Sixty pivot pins a year are needed for the lower ends of scissor lift arms, two per table. Each joins an arm to a fork with two 15 mm cheeks, 55 mm apart; the outer cheek is bored 30 mm and the inner one 24 mm. The arm's eye, 44 mm long and centred between them, swings on two bronze bushes of about 30.06 mm bore with a 2 mm gap between them at mid-length. The pivot carries up to 22.5 kN, and its friction can turn the pin with 40 N·m. The pin must not turn or draw the cheeks together, and has to carry grease to the gap. It goes in from outside; beyond the inner cheek 60 mm are free.

Over the bushes the pin is 29.96 mm. With supports 70 mm apart and the load spread over 44 mm, 22.5 kN bends it with 0.27 kN·m, about 100 MPa, which C45 carries easily. The journal is induction hardened and ground to run in bronze.

To hold it still without squeezing the fork, the pin is clamped to the inner cheek only. It steps down to 24 mm there, and an M20 nut pulls its shoulder against the cheek. At 140 N·m the clamping force is about 35 kN, and each clamped face resists with some 70 N·m. The head keeps 2 mm of play outside, so the outer cheek isn't pulled in. A 14 mm hexagon socket holds the pin while the nut is tightened.

A 5 mm bore runs from a sunk nipple in the head to a 3 mm outlet, 44.5 mm below the head, at the gap between the bushes. Rounded undercuts relieve both shoulders.

CAD program (OpenSCAD, mm):

```openscad
// Base pin.

$fn = 96;
eps = 0.01;

ARM_T = 20;
LUG_T = 15;
BUSH_FLANGE = [48, 2];
SHIM = [30, 42, 3];  // DIN 988
SHIM_PLAY = 0.5;
ARM_GAP = BUSH_FLANGE[1] + SHIM[2] + SHIM_PLAY;
PIN_D = 30;
PIN_PLAY = 0.04;
PIN_HEAD = [44, 6];
PIN_THREAD = 20;
PIN_THREAD_L = 30;
PIN_RELIEF = [16.4, 4];  // the thread's: diameter and width
PIN_UNDERCUT = 1;  // the shoulders': radius
PIN_FLOAT = 2;  // the play under the pivot pins' heads
PIN_STEP = 24;  // the step by which each pin is clamped in a lug or arm
PIN_SOCKET = [14, 6];
GREASE_WAY = 5;
GREASE_OUTLET = 3;
NIPPLE_POCKET = [14.2, 9];
NIPPLE_TAP = 7.5;
BOSS_T = 12;
PIN_R = (PIN_D - PIN_PLAY) / 2;
STEP_R = (PIN_STEP - PIN_PLAY) / 2;
PIVOT_PIN = [PIN_FLOAT + LUG_T + 2 * ARM_GAP + ARM_T, LUG_T, PIN_FLOAT + LUG_T + ARM_GAP + ARM_T / 2];
BASE_PIN = [PIVOT_PIN[0] + 2 * BOSS_T, LUG_T, PIVOT_PIN[2] + BOSS_T];
STEP_SHORT = 3;  // the step ends inside its seat, so that the washer lies on the thread

// Points of a clockwise arc about c, from angle a down to angle b.
function arc(c, r, a, b) = [for (t = [a:-10:b]) c + r * [cos(t), sin(t)]];

// The head's underside lies on z = 0. A key in the head holds the pin while its nut is tightened to 140 N m. That clamps the inner lug
// or arm against the shoulder, which then holds 140 N m against the 40 of the bushes, and leaves the fork unbent.
module greased_pin(grip, clamped, outlet) {
    head = PIN_HEAD[0];
    high = PIN_HEAD[1];
    relief = PIN_RELIEF[0];
    wide = PIN_RELIEF[1];
    pocket = NIPPLE_POCKET[0];
    sunk = NIPPLE_POCKET[1];
    r = PIN_THREAD / 2;
    u = PIN_UNDERCUT;
    neck = grip + clamped - STEP_SHORT;
    end = grip + clamped + PIN_THREAD_L;

    difference() {
        rotate_extrude()
            polygon(concat(
                [[0, -high], [head / 2 - 1.5, -high], [head / 2, 1.5 - high], [head / 2, 0]],
                arc([PIN_R, u], u, 270, 90),
                [[PIN_R, grip - 0.5], [PIN_R - 0.5, grip]],
                arc([STEP_R, grip + u], u, 270, 90),
                [[STEP_R, neck - 0.5], [STEP_R - 0.5, neck]],
                arc([relief / 2 + u, neck + u], u, 270, 180),
                arc([relief / 2 + u, neck + wide - u], u, 180, 90),
                [[r, neck + wide], [r, end - 2], [r - 2, end], [0, end]]
            ));

        translate([0, 0, -high - eps]) {
            cylinder(h = PIN_SOCKET[1] + eps, r = PIN_SOCKET[0] / 2 / cos(30), $fn = 6);
            cylinder(h = sunk + eps, d = pocket);
            cylinder(h = sunk + NIPPLE_TAP + eps, d = 6);  // M6
            cylinder(h = high + outlet + GREASE_OUTLET + eps, d = GREASE_WAY);
        }
        translate([0, 0, outlet])
            rotate([0, 90, 0])
                cylinder(h = PIN_D, d = GREASE_OUTLET);
    }
}

greased_pin(BASE_PIN[0], BASE_PIN[1], BASE_PIN[2]);
```
